- Closes the rear of a combat robot's centre bay and takes rams from behind.
- Datum: ground level on the robot's centre plane; y to the left, z up.
- Welded between two 4 mm side plates, inner faces at y = ±195, which can be slotted to suit. It stands on the floor plate at z = 38 and ends at z = 245.
- A lid will be let into the top edge, 216 mm wide and 3 mm deep.
- A power connector, 55 wide and 25.4 high, passes through at y = 32. It stands on a welded shelf, 58 wide and 4 thick, whose top is at z = 147.
- A 12 mm indicator lamp sits at y = 180, z = 218.
- An M10 bolt that draws a chain tight pulls on the wall at y = 165.5, z about 99. Other screws then hold the drive.
- Two a year.

This wall is struck directly, and everything that passes through it is a plain opening. It is therefore one flat piece of 4 mm wear steel, laser-cut with all its holes.

The body is 390 mm wide and 207 mm high, filling the space between side plates, floor and hull top. A 50 mm high tab on each side reaches 4 mm outward, through the side plate. The tabs set the wall's position without a jig and give a weld on the outside as well.

One window, 58.3 × 30.9 mm from z = 143, takes both shelf and connector. It leaves 1.5 mm above the connector. The lamp gets a 12.3 mm hole and the M10 bolt an 11 mm one. That bolt is only 29.5 mm from the side plate, where the welded corner stiffens the sheet. The top edge is cut down 3 mm over 216 mm for the lid.

The part in build123d (millimetres):

```python
"""Rear wall, drawn flat: x is the brief's y (to the left), y is its z (up from the ground), and z runs forward from the wall's rear face."""

import math
from collections import namedtuple
from build123d import *

AXIS_Z = 140  # axles and lift shaft
CLEAR = {3: 3.4, 4: 4.5, 5: 5.5, 6: 6.6, 8: 9, 10: 11, 12: 13}  # clearance holes
TAB_PLAY = 0.3  # in laser-cut slots
WALL_T = 4
WALL_H = 210
FLOOR_T = 3
INNER_Y = 195
BAY_Y = INNER_Y + WALL_T
FLOOR_Z = AXIS_Z - WALL_H / 2 + FLOOR_T  # top of the floor
CROSS_RECESS = 216
CROSS_TAB = 50
Chain = namedtuple("Chain", "pitch roller inside link pin width height tooth")
CHAIN_10B = Chain(15.875, 10.16, 9.65, 13.28, 5.08, 19.6, 14.73, 9.1)
LIFT_TEETH = 32
LIFT_PINION_TEETH = 11
LIFT_LINKS = 38
GEARBOX_ANGLE = 200  # where the gearmotor lies, seen from the lift shaft
PINION_BEARING = (25, 52, 15)
PINION_BEARING_Y = 158
Plug = namedtuple("Plug", "length width height poles nose screws hole")  # a mated pair; the screws hold the half at -x
SB175 = Plug(133, 55, 25.4, 25.4, 27, ((-28, -14.3), (-28, 14.3)), 6.6)
LINK_Y = 32
LINK_Z = 147
LINK_PLAY = 1.5
LINK_SHELF = (92, SB175.width + 2 * LINK_PLAY, 4)
LAMP_AT = (180, 218)
LAMP_D = 12


def polar(r, angle, about=(0, 0)):
    return (about[0] + r * math.cos(math.radians(angle)), about[1] + r * math.sin(math.radians(angle)))


def zero_of(function, low, high):
    """Where a rising function passes zero."""
    for _ in range(30):
        middle = (low + high) / 2
        low, high = (low, middle) if function(middle) > 0 else (middle, high)
    return middle


def pitch_radius(chain, teeth):
    return chain.pitch / 2 / math.sin(math.pi / teeth)


def heading(a, b):
    """The direction of the run from wheel a to wheel b, each (x, y, radius); a wheel outside the loop has a negative radius."""
    return math.degrees(math.atan2(b[1] - a[1], b[0] - a[0]) + math.asin((a[2] - b[2]) / math.dist(a[:2], b[:2])))


def chain_pins(chain, links, wheels, first):
    """The pins, anticlockwise from the angle first on the first wheel, and how much chain is over."""
    legs, angle = [], first
    for wheel, following in zip(wheels + wheels[:1], wheels[1:] + [wheels[0], None]):
        leaves = heading(wheel, following) - 90 if following else first
        wrap = (leaves - angle) % math.copysign(360, wheel[2])
        legs.append((math.radians(wrap) * wheel[2], lambda t, w=wheel, a=angle, b=wrap: polar(w[2], a + t * b, w)))
        if following:
            p, q = polar(wheel[2], leaves, wheel), polar(following[2], leaves, following)
            legs.append((math.dist(p, q), lambda t, p=p, q=q: (p[0] + t * (q[0] - p[0]), p[1] + t * (q[1] - p[1]))))
        angle = leaves
    total = sum(length for length, _ in legs)

    def point(s):
        s %= total
        for length, leg in legs:
            if s <= length:
                break
            s -= length
        return leg(s / length)

    pins, s = [point(0)], 0
    for _ in range(links):
        s = zero_of(lambda t: math.dist(point(t), pins[-1]) - chain.pitch, s, s + 1.2 * chain.pitch)
        pins.append(point(s))
    return pins[:-1], s - total


def closed_chain(chain, links, wheels_for, first, low, high):
    """The wheels, set so that the chain closes without slack, and its pins."""
    wheels = wheels_for(zero_of(lambda setting: -chain_pins(chain, links, wheels_for(setting), first)[1], low, high))
    return wheels, chain_pins(chain, links, wheels, first)[0]


LIFT_RUN, LIFT_PINS = closed_chain(CHAIN_10B, LIFT_LINKS, lambda reach: [
    (0, 0, pitch_radius(CHAIN_10B, LIFT_TEETH)), (*polar(reach, GEARBOX_ANGLE), pitch_radius(CHAIN_10B, LIFT_PINION_TEETH))], 0, 112, 135)
GEARBOX_AT = (LIFT_RUN[1][0], AXIS_Z + LIFT_RUN[1][1])
DRAW_BOLT_AT = (PINION_BEARING_Y + PINION_BEARING[2] / 2, GEARBOX_AT[1])  # in the rear wall


def circles(d, places, mode=Mode.SUBTRACT):
    with Locations(*places):
        Circle(d / 2, mode=mode)


def cross_outline():
    with BuildSketch() as outline:
        with Locations((0, FLOOR_Z)):
            Rectangle(2 * INNER_Y, WALL_H - FLOOR_T, align=(Align.CENTER, Align.MIN))
        with Locations((0, AXIS_Z)):
            Rectangle(2 * BAY_Y, CROSS_TAB)
        with Locations((0, AXIS_Z + WALL_H / 2)):
            Rectangle(CROSS_RECESS, 2 * FLOOR_T, mode=Mode.SUBTRACT)
    return outline.sketch


with BuildPart() as wall:
    with BuildSketch():
        add(cross_outline())
        with Locations((LINK_Y, LINK_Z - LINK_SHELF[2])):  # window for the link and its shelf
            Rectangle(LINK_SHELF[1] + TAB_PLAY, LINK_SHELF[2] + SB175.height + LINK_PLAY, align=(Align.CENTER, Align.MIN), mode=Mode.SUBTRACT)
        circles(CLEAR[10], [DRAW_BOLT_AT])
        circles(LAMP_D + TAB_PLAY, [LAMP_AT])
    extrude(amount=WALL_T)

result = wall.part
```
